- Covers the end of a pivot pin in a robot's linkage, keeps grease in and coolant out, and takes the grease nipple.
- Datum: the outer face of the lug, outward positive. The face is about 106 mm across.
- Bearing seat in the lug: 68 mm; the bearing's outer ring ends at -4 mm.
- A lock nut, 58 mm across, turns inside up to +5 mm, and the pin's end up to +6 mm.
- Three M5 threads, 12 mm deep, on an 87 circle.
- Nipple: M6, with a 4 mm thread, on the axis.
- A grease gun may press with 10 bar.
- Number needed: 1,600 a year, four to a robot.

The cap is round throughout, so it is turned from C45 bar, drilled, and blackened against rust.

A spigot 3 mm long centres it in the bearing seat and stops 1 mm short of the outer ring, so the cap can't disturb the bearing's setting. The 62 mm recess clears the nut by 2 mm all round and the pin's end by 1 mm. The end wall is 4 mm thick, just the length of the nipple's thread.

At 10 bar the end wall, taken as a freely supported disc, carries about 75 MPa, and twice that at the nipple's hole, which C45 bears well. Over the 68 mm seat the pressure pushes with 3.6 kN, or 1.2 kN on each screw. The 104 mm flange stands 11 mm high, so the M5 heads sink 5.5 mm and lie below its face.

The spigot has play, and bare metal faces would let grease weep out at 10 bar and coolant creep in. So the flange's whole underside, from the spigot to the rim and round the screw holes, is coated with anaerobic flange sealant before the cap is screwed on. Both faces are degreased first, the sealant cures before the grease gun is used, and a fresh coat goes on whenever the cap has been off.

The part in build123d (millimetres):

```python
"""Link cap. z = 0 is the spigot's end, 3 mm inside the lug's outer face; z points outward."""

from types import SimpleNamespace as Sizes
from build123d import *

LEAD = 0.5  # lead-in chamfer of seats, spigots and shaft ends, and the break of cut edges that a hand meets
LOOSE = 0.14
CLEAR = {4: 4.5, 5: 5.5, 6: 6.6, 8: 9, 10: 11, 12: 13.5, 16: 17.5, 20: 22}
SINK = {5: 10, 6: 11, 8: 15, 10: 18, 12: 20, 16: 26, 20: 34}


def lift(z):
    return Pos(0, 0, z)


def spaced(count, first=0.0):
    return [first + 360 * k / count for k in range(count)]


def ring(place, circle, angles):
    return [place * Rot(0, 0, a) * Pos(circle / 2, 0, 0) for a in angles]


def each(places):
    return [places] if isinstance(places, Location) else places


def boss(places, d, high, mode=Mode.ADD):
    add([p * Solid.make_cylinder(d / 2, high) for p in each(places)], mode=mode)


def drill(places, d, deep):
    boss([p * lift(-deep) for p in each(places)], d, deep, Mode.SUBTRACT)


def sunk(places, d, head_deep, deep):
    """A counterbored hole for a cap screw."""
    drill(places, SINK[d], head_deep)
    drill(places, CLEAR[d], deep)


def profile(steps, z=0.0):
    """The (radius, height) corners of (diameter, length) steps."""
    points = []
    for d, long in steps:
        points += [(d / 2, z), (d / 2, z + long)]
        z += long
    return points


def relieved(steps):
    """A profile whose thread reliefs slope at 45 degrees on the thread's side."""
    points = profile(steps)
    for k, ((before, _), (d, _), (after, _)) in enumerate(zip(steps, steps[1:], steps[2:]), 1):
        if d < min(before, after):
            corner, slope = (2 * k, (before - d) / 2) if before < after else (2 * k + 1, (d - after) / 2)
            points[corner] = (d / 2, points[corner][1] + slope)
    return points


def section(outside, inside=None):
    """The half section of a turned piece, anticlockwise, with every square outside corner broken."""
    corners = [Vector(*p) for p in relieved(outside) + profile(inside or [(0, length(outside))])[::-1]]
    points = []
    for k, point in enumerate(corners):
        before, after = point - corners[k - 1], corners[(k + 1) % len(corners)] - point
        broken = point.X > 0 and before.cross(after).Z > 0 and abs(before.dot(after)) < 1e-6 and min(before.length, after.length) > 2 * LEAD
        points += [point - before.normalized() * LEAD, point + after.normalized() * LEAD] if broken else [point]
    return [(p.X, p.Y) for p in points]


def length(steps):
    return sum(long for _, long in steps)


def turning(outside, inside=None):
    """Revolves a turned piece about z, from z = 0 upward."""
    revolve(Face(Wire.make_polygon([(r, 0, z) for r, z in section(outside, inside)])), Axis.Z)


PIVOT = Sizes(eye=32, gap=34, out=66, boss=106)  # half widths at both ends of the link; boss is the diameter of the lug's face
LINK_CAP = Sizes(steps=([(68 - LOOSE, 3), (PIVOT.boss - 2, 11)], [(62, 10), (0, 4)]), circle=87, angles=spaced(3, 60))
cap = LINK_CAP
screw = 5

high = length(cap.steps[0])
with BuildPart() as part:
    turning(*cap.steps)  # the flange's underside, at z = 3, is coated with flange sealant at assembly
    sunk(ring(lift(high), cap.circle, cap.angles), screw, screw + 0.5, high)
    drill(lift(high), 6, high)  # for a grease nipple

result = part.part
```
